At the tip of a powered forearm a load hangs by a cord from a turned boss. One part ties that boss to the forearm and forms the inner side of the groove in which the cord lies.

- Origin at the boss's centre; x points to the tip. The forearm tube's flat outer face is 35 mm wide and ends at x = -24.
- Boss: 14 mm spigot, then a neck 20 mm across and 8 mm wide, then a 38 mm head. The neck stands on this part. An M6 screw through the boss also holds it to a knuckle bonded into the tube: the spigot is 7.2 mm long and ends on the knuckle's face, 2.2 mm below the tube's.
- M5 bolts pass at x = -49 and -79, y = ±9, and an M6 screw at x = -64, y = 0. Two of the M5 bolts also hold the handle.
- Load: 60 N in the part's plane, in any direction, at the middle of the neck.
- The cord must not slip off inward or be cut.
- Sweat; one a year.

A flat plate reaches from the tube's face to the boss, so it is laser-cut from 5 mm 6061-T6 and tumbled to take the edge off for the cord.

The tip is a 21 mm radius round the boss. It stands 11 mm above the 20 mm neck and 2 mm beyond the boss's head, so the cord can't slip inward. The spigot passes through a 14.3 mm hole.

Strength is no issue. At the first pair of bolts, 60 N × 49 mm = 2.9 N m acts on a section 42 mm wide less two holes, which makes under 3 MPa. The 5 mm keeps the plate stiff over the last 45 mm, where no tube lies beneath.

The M5 holes are 5.5 mm. The M6 screw gets a slot of 12 × 6.6 mm along the arm, so it can't fight the boss over the plate's position. Behind the bolts the plate narrows to a tail at one side.

The model, in build123d:

```python
"""Wrist plate."""

from math import acos, atan2, cos, degrees, dist, radians, sin
from build123d import *

FORE_LENGTH = 373
PLATE = 5
HANDLE_X = 324
HANDLE_BOLTS, WRIST_BOLTS = [(HANDLE_X, -9), (HANDLE_X, 9)], [(294, -9), (294, 9)]
WRIST_W = 42
WRIST_TAIL = 250
WRIST_SCREW_X = 309
WRIST_SLOT = 12
BOSS_SPIGOT = 14
CLEAR = {3: 3.4, 4: 4.5, 5: 5.5, 6: 6.6, 8: 9}
Z = Vector(0, 0, 1)
ON_BASE = (Align.CENTER, Align.CENTER, Align.MIN)


def polar(r, angle):
    return r * cos(radians(angle)), r * sin(radians(angle))


def aim(at, z_dir, x_dir=None):
    """A place whose Z points along z_dir."""
    return Plane(origin=at, z_dir=z_dir, x_dir=x_dir).location


def level(points, z):
    return [(x, y, z) for x, y in points]


def boss(starts, along, d, length, mode=Mode.ADD):
    with Locations(*[aim(at, along) for at in starts]):
        Cylinder(d / 2, length, align=ON_BASE, mode=mode)


def drill(mouths, along, d, depth):
    boss(mouths, along, d, depth, Mode.SUBTRACT)


def wrap(circles):
    """The outline that runs anticlockwise round (x, y, radius) circles; a negative radius is a hollow, 0 a corner."""
    tangents = []
    for (x0, y0, r0), (x1, y1, r1) in zip(circles, circles[1:] + circles[:1]):
        normal = degrees(atan2(y1 - y0, x1 - x0) - acos((r0 - r1) / dist((x0, y0), (x1, y1))))
        tangents.append((Vector(x0, y0) + Vector(polar(r0, normal)), Vector(x1, y1) + Vector(polar(r1, normal))))
    with BuildSketch() as outline:
        with BuildLine():
            for (a, b), (c, _) in zip(tangents, tangents[1:] + tangents[:1]):
                Line(a, b)
                if (c - b).length > 1e-6:
                    TangentArc(b, c, tangent=b - a)
        make_face()
    return outline.sketch


def shifted(points, by):
    return [(x + by[0], y + by[1]) for x, y in points]


with BuildPart() as p:
    half, tail, slot = WRIST_W / 2, WRIST_TAIL - FORE_LENGTH, WRIST_SCREW_X - FORE_LENGTH
    extrude(wrap([(0, 0, half), (slot - 6, half - 20, 20), (tail + 4, -9, 4), (tail + 4, -half + 6, 4), (slot, -half + 20, 20)]), PLATE)
    drill(level(shifted(WRIST_BOLTS + HANDLE_BOLTS, (-FORE_LENGTH, 0)), 0), Z, CLEAR[5], PLATE)
    drill([(0, 0, 0)], Z, BOSS_SPIGOT + 0.3, PLATE)
    with BuildSketch():
        with Locations((slot, 0)):
            SlotOverall(WRIST_SLOT, CLEAR[6])
    extrude(amount=PLATE, mode=Mode.SUBTRACT)

result = p.part
```
